- Part of a rotary table's hand clamp: a lever turns a steel screw, which draws this nut up under the tail of a rocker.
- Datum: the screw's axis and the tail's flat underside when clamped.
- Screw: M10 × 1.5, upright, threaded from 13 mm below the datum to 12 mm above it. It turns but does not rise.
- Well round it: 26 mm bore, floor 16 mm below the datum.
- Rocker's tail: cut from a 20.4 mm round bar, widest about 3 mm above its underside, with a 12 mm slot that straddles the screw.
- The nut must not turn with the screw. It rises 0.44 mm in 106° of lever swing, and needs spare travel downwards for release.
- Pull: 2.5 kN for 100 N on the lever, so 5 kN at the 200 N allowed.
- Worked many times a shift, in grease. 40 a year.

The screw turns under load many times a shift, so its nut is aluminium bronze: strong, and unlikely to seize on steel.

The thread is 13 mm long, nearly nine turns. At 5 kN its flanks carry 5,000 / (8.7 × 21.8) = 26 MPa.

Nothing in the round well stops the nut from turning, so the rocker's tail does. A channel 21 mm wide is milled across the top, and the tail lies in it with 0.3 mm to spare on each side. The two cheeks are 3 mm high, which brings them up to where the round tail is widest. The channel's flat floor lifts the tail on both sides of the screw.

The body is 25.8 mm across, a free fit in the 26 mm well that keeps it square to the screw. Its lower end is 3 mm above the well's floor when clamped, enough for the 0.44 mm of working travel and for release.

It is turned and tapped from bar.

The part in FreeCAD (millimetres):

```python
"""Clamp nut, as clamped. z runs up the screw's axis from the level of the table's face, so the tail's flat underside is at z = -79."""

import FreeCAD as App
import Part
from FreeCAD import Vector

DECK = -50
WELL_D = 26
TAIL_W = -79

CLAMP_END = TAIL_W - 13
NUT_CHANNEL = 21  # its cheeks straddle the rocker's tail

# Round body, with its edges broken
nut = Part.makeCylinder((WELL_D - 0.2) / 2, TAIL_W + 3 - CLAMP_END, Vector(0, 0, CLAMP_END))
nut = nut.makeChamfer(0.5, [e for e in nut.Edges if isinstance(e.Curve, Part.Circle)])

channel = Part.makeBox(2 * WELL_D, NUT_CHANNEL, DECK - TAIL_W, Vector(-WELL_D, -NUT_CHANNEL / 2, TAIL_W))

# M10 thread, at its nominal diameter
thread = Part.makeCylinder(10 / 2, TAIL_W - CLAMP_END + 6, Vector(0, 0, TAIL_W + 3), Vector(0, 0, -1))

result = nut.cut(channel).cut(thread).removeSplitter()
Part.show(result)
```
